Background: a small aircraft's camera housing turns by hand about a cross axis in the nose. This part closes it from behind. Datum: the tilt axis; x across, y up, z forward, mm.
- Front half: joins at z 0, 19.2 wide, from y -5.8 to 7.4, corners of 1.6, walls 1.1.
- Bearing seats: 3.2 across, in 1 mm walls that start at x ±10.4. The parting of the two halves runs through the axis.
- Notch roof: y 8.5. The housing must turn under it from level to straight down.
- Looking straight down, it must stop against fixed ribs outside the walls. Their rear faces stand 1.6 ahead of the axis.
- Flat cable: 6 wide, leaves to the rear at about y 3.7.
- Turned by hand; dry.
- One per aircraft, 50,000 a year.

As the camera tilts down, this part's upper rear edge swings over the top, and the roof is only 8.5 mm from the axis. A square edge 5 mm behind the axis would need about 8.9 mm. A 1.1 mm bevel brings that down to about 8.3 mm, and the housing passes.

The part is a shallow ABS cup, 5 mm deep with 1.1 mm walls. It carries the rear half of each 3 mm trunnion, so it comes out of a plain two-part mould. Beyond the bearing walls each trunnion has a flag, 4.2 mm long and just under 3 mm thick. When the camera looks straight down, the flags stand upright and land on the fixed ribs.

Four small tongues reach 1.5 mm into the corners of the front half, 0.1 mm from its side walls and from its top and bottom walls, and line the halves up both ways for gluing. Tongues that stood 1.4 mm clear of the top and bottom would line them up only sideways, and a step of more than 0.2 mm between the trunnion halves won't fit the 3.2 mm seats. With 0.1 mm there too, the step at the seats is at most 0.1 x 11.4 / 7.9 = 0.14 mm, even if the halves are glued with a twist. The edge of each tongue that faces a corner of the housing is rounded by 0.5 mm, because a square one would foul the radius inside that corner. Behind the joint, each is filled out to both of this part's own walls: the steel for a slit of 0.1 mm would be too thin to last. That makes the cup 2.2 mm thick at its corners, twice its walls, so a slight sink mark may show there. The cable leaves through a slot of 7 x 1.4 mm.

CAD program (build123d, mm):

```python
"""Camera back."""

import math
from build123d import *

DRAFT = math.tan(math.radians(1))
FINE_DRAFT = math.tan(math.radians(0.7))  # ribs
CAM_X = 9.6
CAM_LOW = -5.8
CAM_HIGH = 7.4
CAM_BACK = 5.0
CAM_BEVEL = 1.1
CAM_WALL, TRUNNION_D, TRUNNION_END, FLAG_T, FLAG_L = 1.1, 3.0, 13.8, 3.0, 4.2


def box_plan(x0, x1, y0, y1, r=0):
    return [(x0, y0, r), (x1, y0, r), (x1, y1, r), (x0, y1, r)]


def ring(plan, z, inset=0.0):
    """An anticlockwise outline with its corner radii, moved inward by inset."""
    corners = []
    for before, p, after in zip(plan[-1:] + plan, plan, plan[1:] + plan[:1]):
        a = Vector(p[0] - before[0], p[1] - before[1]).normalized()
        b = Vector(after[0] - p[0], after[1] - p[1]).normalized()
        turn = math.atan2(a.cross(b).Z, a.dot(b))
        inward = Vector(-a.Y - b.Y, a.X + b.X).normalized()
        at = Vector(p[0], p[1], z) + inward * (inset / math.cos(turn / 2))
        if len(p) > 2 and p[2]:
            r = max(p[2] - math.copysign(1, turn) * inset, 0.15)
            run = r * abs(math.tan(turn / 2))
            corners.append((at - a * run, at + inward * math.copysign(r / math.cos(turn / 2) - r, turn), at + b * run))
        else:
            corners.append((at,))
    edges = []
    for corner, following in zip(corners, corners[1:] + corners[:1]):
        if len(corner) == 3:
            edges.append(Edge.make_three_point_arc(*corner))
        edges.append(Edge.make_line(corner[-1], following[0]))
    return Wire(edges)


def stack(plan, *levels):
    """An outline lofted through (z, inset) levels."""
    return Solid.make_loft([ring(plan, z, inset) for z, inset in levels], ruled=True)


def drafted(plan, z0, z1, at, slope, inset=0.0):
    """True to its outline at height `at`, and drawn in by slope for each mm above that."""
    return stack(plan, *((z, inset + slope * (z - at)) for z in (z0, z1)))


def rib(x0, x1, y0, y1, tip, root):
    """A rib of these sizes at its tip, thicker toward its root."""
    return drafted(box_plan(min(x0, x1), max(x0, x1), y0, y1), *sorted((tip, root)), tip, math.copysign(FINE_DRAFT, tip - root))


def block(x0, x1, y0, y1, z0, z1):
    return Solid.make_box(abs(x1 - x0), y1 - y0, z1 - z0, Plane((min(x0, x1), y0, z0)))


def bar_x(y, z, d, x0, x1):
    return Solid.make_cylinder(d / 2, abs(x1 - x0), Plane((min(x0, x1), y, z), z_dir=(1, 0, 0)))


CAM_PLAN = box_plan(-CAM_X, CAM_X, CAM_LOW, CAM_HIGH, 1.6)


def camera_cup(depth, inset=0.0):
    """Half of the housing, from the seam to depth (negative for the back)."""
    way, slim = math.copysign(1, depth), DRAFT * abs(depth)
    if inset:
        return stack(CAM_PLAN, (-way, inset - DRAFT), (depth - way * (inset + 0.6), inset + slim), (depth - way * inset, inset + slim + 0.6))
    return stack(CAM_PLAN, (0, 0), (depth - way * CAM_BEVEL, slim), (depth, slim + CAM_BEVEL))


def half_trunnions(way):
    keep = block(-20, 20, -5, 5, *sorted((0, way * 5)))
    return [bar_x(0, 0, TRUNNION_D, s * (CAM_X - 0.5), s * TRUNNION_END) & keep for s in (1, -1)]


with BuildPart() as back:
    add(camera_cup(-CAM_BACK))
    add(half_trunnions(-1))
    add(camera_cup(-CAM_BACK, CAM_WALL), mode=Mode.SUBTRACT)
    for s in (1, -1):
        add(rib(s * (TRUNNION_END - 2), s * (TRUNNION_END - 0.1), 0.07 - FLAG_T / 2, FLAG_T / 2 - 0.07, -FLAG_L, 0))  # the stop, looking down
        for up, wall in ((-1, CAM_LOW), (1, CAM_HIGH)):  # tongues that line up the front half, rounded where they face its corners
            x, y = CAM_X - CAM_WALL - 0.1, wall - up * (CAM_WALL + 0.1)
            tongue = [(s * x, y, 0.5), (s * (x - 1.5), y), (s * (x - 1.5), y - up), (s * x, y - up)]
            add(drafted(tongue[::s * up], 0.5 - CAM_BACK, 1.5, 1.5, FINE_DRAFT))
            add(block(s * (x - 1.5), s * (CAM_X - 0.8), *sorted((y - up, wall - up * 0.8)), 1 - CAM_BACK, 0))  # joins it to both walls
    add(block(-3.5, 3.5, 3, 4.4, -CAM_BACK - 1, 2 - CAM_BACK), mode=Mode.SUBTRACT)  # for the ribbon

result = back.part
```
